Each of 4,000 small valve coils a year needs a former for 1,700 turns of 0.15 mm enamelled wire. It slides over a steel tube of 8 mm diameter and fills the length between two steel pole faces, at 0 and 22.24 mm. Round it is a steel can of 17.05 mm bore, and resin poured in afterwards must flow between winding and can. The coil sees 24 V for moments and 5 V for hours, in surroundings of up to 70 °C.

At 4,000 a year an injection mould pays, and PBT with 30% glass stays stiff at 70 °C under the pull of the wire.

The barrel is 10.2 mm outside and the winding may grow to 15.4 mm. Between cheeks 1 mm thick, that gives a window of 20.24 × 2.6 = 52.6 mm². The copper is 1,700 × 0.0177 = 30 mm², a fill of 0.57. The cheeks are 15.8 mm across: they stand 0.2 mm above the wire and leave 0.6 mm to the can for the resin.

Two slides form the spool, so the cheeks' inner faces taper. Each mould half carries half of the bore, which is therefore narrowest in the middle, at 8.3 mm, and opens to 8.5 mm at both ends with 0.6° of draft. The barrel wall stays between 0.8 and 0.95 mm, close to the cheeks' thickness.

The part in OpenSCAD (millimetres):

```openscad
// Bobbin.

$fn = 96;

CAN_H = 31;
FOOT_HEX_H = 2.5;
CAP_SPIGOT_L = 1.5;
WASHER_T = 4.76;
COIL_BORE = 8.3;
CHEEK_D = 15.8;
CHEEK = 1;
BARREL_D = 10.2;
DRAFT = 0.6;
BOBBIN_Z = FOOT_HEX_H + WASHER_T;
BOBBIN_L = CAN_H - CAP_SPIGOT_L - BOBBIN_Z;
RIM = CHEEK - (CHEEK_D - BARREL_D) / 2 * tan(2 * DRAFT);

mouth = COIL_BORE + BOBBIN_L * tan(DRAFT);

module bobbin() {
    rotate_extrude()
        polygon([
            // cheeks and barrel
            [CHEEK_D / 2, 0],
            [CHEEK_D / 2, RIM],
            [BARREL_D / 2, CHEEK],
            [BARREL_D / 2, BOBBIN_L - CHEEK],
            [CHEEK_D / 2, BOBBIN_L - RIM],
            [CHEEK_D / 2, BOBBIN_L],
            // bore, drafted from the middle to both mouths
            [mouth / 2, BOBBIN_L],
            [COIL_BORE / 2, BOBBIN_L / 2],
            [mouth / 2, 0]
        ]);
}

bobbin();
```
